- Top plate of a low floor stand that carries an industrial robot arm.
- Datum: the plate's centre, x and y along its sides.
- On top: the robot's foot, 300 mm square, held by four M16 bolts at x, y = ±125 mm. The bolts reach 19 mm below the foot. Two 8 mm dowels, at (−138, 138) and (138, 138), locate it and must stay in the plate when the robot is lifted off.
- Below: four legs of square steel tube, 63.5 mm wide, centred at x, y = ±306 mm.
- Load: 2,300 N m of overturning moment in any direction, reversing many times a day. The robot's accuracy suffers if its foot tilts.
- Indoors, grinding dust, wet wiping.
- 300 a year.

The foot must not tilt, so stiffness sets the thickness. The legs react with 2,300 / 0.612 = 3.8 kN a side, 181 mm outside the bolts. On a 700 mm wide plate of 19.05 mm this bends the steel with only about 16 MPa. The foot still tilts a little: as a beam the plate gives 0.09 mm at the legs, and 0.09 / 306 is 0.3 mrad, or 0.4 mm at the arm's full reach of 1,460 mm. The legs hold only the plate's corners, not its whole sides, so the tilt is more than this beam's, and as much toward a side as toward a corner. A 12.7 mm plate would bend 3.4 times as far.

Mild steel S235 welds readily to the legs and is laser cut to a plain square. The 700 mm width leaves 12 mm outside each leg for the weld.

The four M16 holes are tapped right through, which gives the bolts 19 mm of thread, 1.2 times their diameter, with no nuts to hold from below. The dowel holes are reamed 0.02 mm under 8 mm, so the pins stay in the plate. The foot's own holes are reamed to 8.02 mm and leave the pins only about 0.01 mm of play, which holes drilled separately can't match over 276 mm. So both are drilled and reamed together at 7.98 mm, with the foot bolted down on the welded stand. Then the foot is lifted off and its own holes are opened to 8.02 mm, and the two stay a pair. Black paint keeps off rust.

The part in CadQuery (millimetres):

```python
"""Stand plate."""

import cadquery as cq

DOWEL_TIGHT = -0.02

STAND_W, STAND_T = 700, 19.05
FOOT_BOLT_AT = 125
FOOT_PIN_AT = 138
FOOT_PIN_D = 8
FOOT_SCREW_M = 16
FOOT_DOWELS = [(-FOOT_PIN_AT, FOOT_PIN_AT), (FOOT_PIN_AT, FOOT_PIN_AT)]  # only the foot's two corners at +y are pinned

result = (
    cq.Workplane("XY")
    .box(STAND_W, STAND_W, STAND_T, centered=(True, True, False))
    .edges("|Z")
    .fillet(4)
    .faces(">Z")
    .workplane(origin=(0, 0, STAND_T))
    .rarray(2 * FOOT_BOLT_AT, 2 * FOOT_BOLT_AT, 2, 2)
    .hole(FOOT_SCREW_M)
    .faces(">Z")
    .workplane(origin=(0, 0, STAND_T))
    .pushPoints(FOOT_DOWELS)
    .hole(FOOT_PIN_D + DOWEL_TIGHT)
)
```
